- One of six equal vanes on a fan wheel that sucks air and paper shred in from above and throws them outward. 900 are needed a year.
- Datum: the wheel's upright axis, and the upper face of its disc.
- Disc: 380 mm diameter, 4 mm thick. The vane stands on it.
- Hub: 70 mm diameter, rising 32 mm above the disc. A clamping screw enters it 14 mm up, midway between two vanes.
- Fixed cover: its underside is 79 mm up, with an inlet eye of 180 mm diameter. Just below it the wheel turns in an opening of 390 mm diameter.
- Speed: 2,263 rpm, or 237 rad/s, without a break while the machine runs.
- The vane must keep the thin disc from dishing, and the wheel is balanced as a whole.
- Dry air with paper, card and some metal chips.

A flat radial vane needs only a laser cut, which suits 900 a year, and six equal blanks start the wheel close to balance. I use 4 mm S355, the same thickness as the disc it is welded to.

The vane runs from the hub at 35 mm radius to the disc's rim at 190 mm, where it moves at 0.19 x 237 = 45 m/s. It is 75 mm high, which leaves 4 mm under the cover. That full height begins only at 100 mm radius, outside the 90 mm radius of the eye. Further in, the edge slopes down to a root 24 mm high, so incoming shred has open space to turn outward.

The root still reaches the hub. Each vane weighs 0.29 kg with its centre of mass at 126 mm, so it pulls outward with 0.29 x 0.126 x 237² = 2.1 kN. That pull acts above the disc and tries to dish it. Welded to both hub and disc, the root works as a rib against this. A 24 mm radius eases the change from root to slope.

CAD program (CadQuery, mm):

```python
"""Turbine vane. The origin is at the disc's rim, 190 mm from the wheel's axis, on the disc's upper face; X points outward and Z up."""

import cadquery as cq

TURBINE_R = 190
TURBINE_T = 4
VANE = (125, 75)
VANE_LEAD = 35
VANE_ROOT_H = 24
HUB_D = 70

root = HUB_D / 2 - TURBINE_R
vane = (
    cq.Workplane("XZ")
    .polyline([
        (root, 0),
        (0, 0),
        (0, VANE[1]),
        (VANE_LEAD - VANE[0], VANE[1]),
        (-VANE[0], VANE_ROOT_H),
        (root, VANE_ROOT_H),
    ])
    .close()
    .extrude(TURBINE_T / 2, both=True)
    .edges("|Y")
    .edges(cq.selectors.NearestToPointSelector((-VANE[0], 0, VANE_ROOT_H)))
    .fillet(VANE_ROOT_H)
)

result = vane
```
